On a large robot arm, the cables leave the hollow lower arm sideways and must get past a group of motors that swings close by. We need the piece that guides them. Measure from the bottom of its seat, along the seat's axis.

- Seat: a bore of Ø60.3, 40 deep, in an iron boss; a Ø50 passage for the cables continues behind it.
- Cables: nine, in a bundle of Ø45. The thickest is Ø14. In this piece none may bend tighter than 140 mm.
- Motors: they sweep a circle of 391 mm radius about an axis parallel to the seat's and 470 mm from it, out to 338 mm. Stay 30 mm clear, and release the cables beyond them.
- From there the cables hang free toward a point 655 mm out and 285 mm to the rear, which is square to the line between the two axes.
- A split rubber insert, made for a Ø50 bore and 20 long, grips them at the outlet.
- Side pull at the outlet: 100 N.
- Oil mist and grinding dust; 200 a year.

The seat and the insert settle the section: a steel tube of 60 outside and 50 inside. It leaves 0.15 mm all round in the bore for epoxy, and 2.5 mm round the bundle.

A straight tube would clear the motors, but the cables would then kink at its mouth on their way to the rear. So the tube runs 100 mm straight, bends once by 30° and runs on for 190 mm. Its mouth lies 355 mm out and 119 mm to the rear. From there the free cables' point lies at 29°, so they leave almost in line. The mouth's nearest edge is at 340 mm, just past the motors.

The bend's radius is 180 mm on the centreline, three times the diameter, which a tube bender makes easily and the Ø14 cable accepts. Beside the motors' circle 470 − 391 − 30 = 49 mm stays free.

100 N at the mouth, 315 mm from the boss, makes about 3 MPa, so strength doesn't decide the 5 mm wall.

CAD program (CadQuery, mm):

```python
"""Cable duct."""

import math
import cadquery as cq


def polar(r, angle, centre=(0, 0)):
    return centre[0] + r * math.cos(math.radians(angle)), centre[1] + r * math.sin(math.radians(angle))


DUCT_D = 60
DUCT_BORE = 50
DUCT_STRAIGHT, DUCT_BEND, DUCT_BEND_R, DUCT_RUN = 100, 30, 180, 190
DUCT_KNEE = polar(DUCT_BEND_R, DUCT_BEND, (-DUCT_BEND_R, DUCT_STRAIGHT))  # where the bend ends

path = (
    cq.Workplane("XZ")
    .moveTo(0, 0)
    .lineTo(0, DUCT_STRAIGHT)
    .threePointArc(polar(DUCT_BEND_R, DUCT_BEND / 2, (-DUCT_BEND_R, DUCT_STRAIGHT)), DUCT_KNEE)
    .lineTo(*polar(DUCT_RUN, 90 + DUCT_BEND, DUCT_KNEE))
)

duct = cq.Workplane("XY").circle(DUCT_D / 2).circle(DUCT_BORE / 2).sweep(path)

result = duct
```
